Hinged steel flaps close the front of a flail mower but end 112 mm above the ground. Each needs a flexible extension that stops low-flying stones and still yields to stubble and kerbs.

Measured down from the hinge line, which is 240 mm above the ground, the steel reaches 128 mm and has two holes for M6 bolts at 60 mm, 22 mm to each side of its middle. The flail tips pass 35 mm above the ground. These heights are for that cut: the head tilts about a pivot 648 mm behind the hinge line and 395 mm behind the rotor's axis to cut at 20 to 200 mm, while the flaps hang plumb. Flaps are 80 mm wide and hang at a pitch of 81 to 88 mm. The hinge's knuckle is 9 mm in radius. Twelve per machine make 2,400 a year, used outdoors in wet and dust.

Rubber is the natural choice for something that must be hit and spring back. At 2,400 pieces a year a simple cutting die pays, so the skirt is a flat piece punched from 8 mm natural rubber belting, holes included.

It is 80 mm wide, like the flap, so neighbours do not catch on each other. It starts 42 mm below the hinge, well clear of the turning knuckle, and ends at 212 mm. That is 28 mm above the ground and 7 mm below the flail tips, so a stone that leaves the tips' lowest point on a level path meets the rubber. This holds only for cuts up to about 46 mm. As the head tilts up, the flaps rise faster than the flails, and at a 200 mm cut the rubber ends 86 mm above the tips' lowest point, so stones can fly out below it. A skirt longer by that much would drag on the ground at low cuts. Nor is a lower cut the answer on stony ground, since the flails then strike more stones. Loose stones must therefore be cleared before mowing, and people kept away from the front of the mower.

The upper 86 mm lies against the steel's front face. There the steel itself takes the stones, which come from behind, and it backs the rubber against stubble and kerbs, which push from the front. The lower 84 mm hangs free and bends. The two holes are 8 mm, and the corners are rounded to 3 mm so that tears do not start there.

The model, in FreeCAD:

```python
"""Flap skirt."""

import FreeCAD as App
import Part
from FreeCAD import Vector

SIDES = (1, -1)  # right, left
FLAP_W = 80
SKIRT_T, SKIRT_HOLE, SKIRT_DROP, SKIRT_BOLTS = 8, 8, (42, 212), [(s * 22, -60) for s in SIDES]  # rubber from each flap to below the flails' tips

top, bottom = SKIRT_DROP
skirt = Part.makeBox(FLAP_W, bottom - top, SKIRT_T, Vector(-FLAP_W / 2, -bottom, 0))
skirt = skirt.makeFillet(3, [e for e in skirt.Edges if e.BoundBox.ZLength > SKIRT_T / 2])

for x, y in SKIRT_BOLTS:
    skirt = skirt.cut(Part.makeCylinder(SKIRT_HOLE / 2, SKIRT_T + 2, Vector(x, y, -1)))

result = skirt
Part.show(result)
```
